- Job: lower rear end cover of a mains-powered laboratory pump. Cooling air leaves through it, and it carries two electrical connectors.
- Datum: rear end face of the body, with the shaft axis 90 mm above the bench.
- Body: 118.5 mm wide at axis height, sides bowed to 400 mm radius, underside 8 mm above the bench. Four 3.1 mm screw holes at ±50.5 mm across and ±36 mm from the axis height.
- The side grooves of the body leave five ribs, 7.2 mm high at 14.25 mm pitch, centred on the axis; the cover should continue them. The grooves begin 50 mm above the bench; their floors lie 54.5 mm from the middle at axis height, on a hollow arc of 320 mm radius. The hood begins 130.6 mm above the bench.
- Mains inlet: snaps into a 31 × 27 mm cut-out in a 2 mm panel, flange 35 × 30 mm, live tabs behind.
- Signal socket: M8 bush with a locating lug.
- A hood above may let drips in. Loose leads run nearby.
- IP20, flame class V-0.
- Yearly need: 2,000.

Air outlet, connector panel and guard can all be one moulding. I choose PC-ABS V0 for its flame class and keep the main walls at 2 mm.

Five hollow bars continue the body's ribs; solid ones 7.2 mm high would sink. Between and beside them lie twelve slots of 42 × 4.4 mm, about 22 cm² in all and too narrow for a finger. The bars taper by 0.6° so that the part leaves the mould.

The mains inlet sits in a recessed flat panel. Behind it, two 1.4 mm walls and a pitched roof shield the live tabs from drips and stray leads. Two notches in the bottom edge let water out. The signal socket has its own small boss, with a notch for the lug.

Four long screws run through hollow columns to the body, their heads 28 mm out from its end face.

CAD program (CadQuery, mm):

```python
"""Rear grille. The body's rear end face is at y = 0 and the bench at z = 0; the cover's own front, its outer face, looks to -y."""

import math
import cadquery as cq

half_w = 59.25
side_r = 400
floor_z = 8
axis_z = 90
seam_z = 130
top_z = 190
apron_z = 50
waist_x, waist_r = 54.5, 320  # the floors of the side grooves lie on a hollow arc
rib_h, rib_pitch = 7.2, 14.25
rib_zs = [axis_z + k * rib_pitch for k in range(-2, 3)]
grille_screws = [(x, axis_z + z) for x in (-50.5, 50.5) for z in (-36, 36)]
cap_depth = 41
plan_r = 265
lean_r = 1500
cap_wall = 2
cap_draft = 1
louvre_depth, slot_h, slot_w, web_w, bar_draft = 6, 4.4, 42, 3.5, 0.6
grille_seat_y = -28
panel_y = -32
panel_w = 47
panel_z = 11.5
inlet_panel_h = 32
inlet_cut = (31, 27)
knob_x, knob_z, knob_seat_y, lug_r = 42.5, 44.5, -38.5, 4
drain_xs, drain_w, drain_l = (-35, 35), 6, 2


def tan(degrees):
    return math.tan(math.radians(degrees))


def cone(x, y, z, r0, r1, length, turn=0):
    """A cone along the pump that has radius r0 at y and r1 at its front end."""
    solid = cq.Solid.makeCone(r0, r1, length).rotate((0, 0, 0), (0, 0, 1), turn)
    return cq.Workplane(obj=solid.moved(cq.Location((x, y, z), (90, 0, 0))))


def band(z0, z1, draft=bar_draft):
    """A level slice of a cap that narrows to the front."""
    return cq.Workplane("XZ", origin=(0, 0, (z0 + z1) / 2)).rect(160, z1 - z0).extrude(48, taper=draft)


def hull(inset, setback=0):
    """A cap's bowed sides and domed face."""
    r = lean_r - inset - setback
    z0, z1 = -5, top_z + 5
    y0, y1 = [plan_r - lean_r + math.sqrt(r**2 - (z - axis_z) ** 2) for z in (z0, z1)]
    body = (
        cq.Workplane("YZ")
        .moveTo(0, z0)
        .lineTo(y0, z0)
        .threePointArc((plan_r - lean_r + r, axis_z), (y1, z1))
        .lineTo(0, z1)
        .close()
        .revolve(360, (0, 0, 0), (0, 1, 0))
        .translate((0, plan_r - cap_depth, 0))
    )
    r = side_r - inset
    for side in (-1, 1):
        body = body.intersect(cone(side * (half_w - side_r), 0, axis_z, r, r - 60 * tan(cap_draft), 60, 90))
    return body


def louvred_form(inset):
    """A grille's solid form, or with an inset the room inside it: the louvre bars are hollow."""
    waist = hull(inset, louvre_depth)
    r = waist_r + inset
    for side in (-1, 1):
        waist = waist.cut(cone(side * (waist_x + waist_r), 0, axis_z, r, r + 60 * tan(cap_draft), 60, 90))
    waist = waist.intersect(band(apron_z - 10, seam_z))

    form = band(floor_z + inset, apron_z - inset)
    for z in rib_zs:
        form = form.union(band(z - rib_h / 2 + inset, z + rib_h / 2 - inset))
    form = (
        form.intersect(hull(inset))
        .union(waist)
        .union(cone(knob_x, -26, knob_z, 8 - inset, 7.8 - inset, -26 - knob_seat_y - inset))
    )
    for x, z in grille_screws:
        form = form.cut(cone(x, grille_seat_y + 1.5 * inset, z, 4.1 + inset, 4.3 + inset, 15))
    return form


def grille_form(inset, panel_h):
    """The same with the recess for the mains inlet."""
    recess = (
        cq.Workplane("XZ", origin=(0, panel_y + inset, panel_z + panel_h / 2))
        .rect(panel_w + 2 * inset, panel_h + 2 * inset)
        .workplane(offset=10 + inset)
        .rect(panel_w + 7 + 2 * inset, panel_h + 2 + 2 * inset)
        .loft(ruled=True)
    )
    return louvred_form(inset).cut(recess)


def guard_form(inset, panel_h, draft):
    """A house-shaped block that widens to the front by the draft."""
    x, ridge = panel_w / 2 + 1.2 - inset, panel_z + panel_h + 1.5 - inset
    length = -panel_y - 1
    slant = math.hypot(x, 2)

    def outline(grow):
        w, foot = x + grow, floor_z - grow
        eaves = ridge - 2 + grow * (slant - 2) / x
        return [(-w, foot), (w, foot), (w, eaves), (0, ridge + grow * slant / x), (-w, eaves)]

    return (
        cq.Workplane("XZ")
        .polyline(outline(0))
        .close()
        .workplane(offset=length)
        .polyline(outline(length * tan(draft)))
        .close()
        .loft(ruled=True)
    )


def terminal_guard(panel_h):
    """Two walls and a pitched roof round the mains terminals: they keep out drips and loose leads."""
    return guard_form(0, panel_h, 0.5).cut(guard_form(1.4, panel_h, -0.5))


panel_h = inlet_panel_h
cut = inlet_cut
bush_d = 8

boss_l = -grille_seat_y - 1
spread = 2 * boss_l * tan(bar_draft)
bosses = cq.Workplane()
for x, z in grille_screws:  # ribs tie the bosses to the sides
    rib = (
        cq.Workplane("XZ", origin=(x + math.copysign(3, x), 0, z))
        .rect(4, 5.6)
        .workplane(offset=boss_l)
        .rect(4 + spread, 5.6 + spread)
        .loft(ruled=True)
    )
    bosses = bosses.union(cone(x, 0, z, 3.7, 4, boss_l).union(rib))

room = grille_form(cap_wall, panel_h).cut(bosses).cut(terminal_guard(panel_h))
grille = grille_form(0, panel_h).cut(room)
for x, z in grille_screws:
    grille = grille.cut(cone(x, 0, z, 2.45, 2.15, -grille_seat_y))

slots = (
    cq.Workplane("XZ", origin=(0, -28.5, axis_z))
    .rarray(web_w + slot_w, rib_pitch, 2, 6)
    .rect(slot_w, slot_h)
    .extrude(8)
)
opening = cq.Workplane("XZ", origin=(0, -28.5, panel_z + panel_h / 2)).rect(*cut).extrude(8)
bush = (
    cq.Workplane("XZ", origin=(knob_x, knob_seat_y, knob_z))
    .circle(bush_d / 2 + 0.1)
    .extrude(-cap_wall)
    .moveTo(0, lug_r)  # notch for the lug of the signal socket
    .rect(2.3, 3)
    .extrude(-cap_wall)
)
drains = (
    cq.Workplane("XY", origin=(0, 0, floor_z))
    .pushPoints([(x, 0) for x in drain_xs])
    .box(drain_w, 2 * drain_l, 3 * cap_wall)
)

result = grille.cut(slots).cut(opening).cut(bush).cut(drains)
```
